- Job: holds a hinged switchgear cover shut, snaps home by itself, opens with a thumb's push to the left and takes a padlock with an 8 mm shackle.
- Datum: midway between two guide studs under the box's top wall; x right, z forward.
- Studs: 7.9 mm diameter at x = ±70. Their collars hold the part 2 mm below the wall.
- Shut cover: 1.5 mm sheet, outer face at z = 34, with about 1 mm of play. Its slot runs from x = -16 to 16 and reaches 5.5 mm below the wall.
- Return spring: 10 mm outside, 8.4 inside, along x. Its fixed seat is at x = -98, z = 24, 11.5 mm below the wall, and has a 6.8 mm hole. It is 22 mm long at rest with 11 N, and pushes right.
- Nothing may pass z = 120.
- Indoors; 1,500 a year.

The part must slide, hook and carry a spring, so one laser-cut and folded piece of 2.5 mm S355, zinc plated, does all three. Below the 2 mm collars it ends 4.5 mm under the wall, 1 mm clear of the slot's edge.

The barb reaches x = 23, 7 mm past the slot's edge. Guide slots 16.4 mm long on the 7.9 mm studs allow 8.5 mm of travel, so the barb clears by 1.5 mm. Its underside rises 1 mm over its width and takes up the cover's play. In front, a ramp leans back 29° to a rounded tip, and the closing cover pushes the latch aside on it.

A 12 mm eye through the nose, ahead of the cover, takes the shackle.

A folded ear bears the spring, and a 6 mm tang runs through the coil into the seat's hole. The spring pushes 24 mm off the stud line. At up to 17 N that is 0.4 N·m, or 3 N at each stud, too little to jam the slide.

CAD program (build123d, mm):

```python
"""Latch, drawn where it sits in the box: x right, y up, z forward.

The brief's datum, on the underside of the top wall, is at (0, 233.5, 188) here.
"""

from build123d import *

HEIGHT = 476
DEPTH = 222
SHEET = 1.5
PLATE = 2.5
LATCH_SLOT_W = 32
BOX_Y = HEIGHT / 2 - 2 * SHEET
LATCH_NOSE = [(23, 223), (23, 224.5), (3, 261), (-7, 226)]
LATCH_EYE, LATCH_EYE_D, LATCH_LOBE = (6, 233.5), 12, (3, 225.5)
LATCH_STUDS, LATCH_LIFT, LATCH_TRAVEL, LATCH_SPRING = [Vector(-70, 188), Vector(70, 188)], 2, 8.5, Vector(-98, 222, 212)
RETURN_L = 22
TANG = 6
PIN = 7.9
SLOT = 8.2


def strip(points, t, radius=None):
    """Section of bent sheet about its middle line."""
    with BuildSketch() as section:
        with BuildLine():
            FilletPolyline(*points, radius=(radius or t) + t / 2)
        trace(line_width=t)
    return section.sketch


def outline(points, radius=0, mode=Mode.ADD):
    with BuildSketch() as shape:
        Polygon(*points, align=None)
        if radius:
            fillet(shape.vertices(), radius)
    add(shape.sketch, mode=mode)


def patch(x, y, radius=0, mode=Mode.ADD):
    outline([(x[0], y[0]), (x[1], y[0]), (x[1], y[1]), (x[0], y[1])], radius, mode)


def slot(start, end, width, mode=Mode.ADD):
    SlotCenterPoint((Vector(start) + Vector(end)) / 2, end, width, mode=mode)


def guide_slots(studs, travel):
    """Slots whose ends stop a slide on its studs."""
    with Locations(*[stud + Vector(travel / 2, 0) for stud in studs]):
        SlotOverall(abs(travel) + PIN, SLOT, mode=Mode.SUBTRACT)


def pierce(d, *points):
    with Locations(*points):
        Circle(d / 2, mode=Mode.SUBTRACT)


ear, top = LATCH_SPRING + Vector(RETURN_L, 0), BOX_Y - SHEET - LATCH_LIFT
left, right, front, rear = LATCH_NOSE[-1][0], LATCH_SLOT_W / 2 - 0.5, LATCH_STUDS[0].Y + 11, LATCH_STUDS[0].Y - 11
with BuildPart() as latch:
    with BuildSketch(Plane.XZ.offset(-top)) as plate:
        outline([(right, front), (right, DEPTH), *LATCH_NOSE, (left, front)])  # the barb's slope takes up the cover's play
        fillet(plate.vertices().sort_by(Axis.Y)[-1], 5)
        patch((LATCH_STUDS[0].X - 10, LATCH_STUDS[1].X + LATCH_TRAVEL + 10), (rear, front), 3)
        pierce(LATCH_EYE_D, LATCH_EYE)  # for a padlock
        slot(LATCH_LOBE, LATCH_EYE, LATCH_EYE_D / 2, Mode.SUBTRACT)
        guide_slots(LATCH_STUDS, LATCH_TRAVEL)
    extrude(amount=PLATE)
    with BuildSketch(Plane.YZ.offset(ear.X)):  # ear and tang for the spring
        add(strip([(top - PLATE / 2, front), (top - PLATE / 2, ear.Z), (ear.Y - 4.5, ear.Z)], PLATE))
    extrude(amount=12)
    with Locations(ear):
        Box(RETURN_L + 4, TANG, PLATE, align=(Align.MAX, Align.CENTER, Align.CENTER))

result = latch.part
```
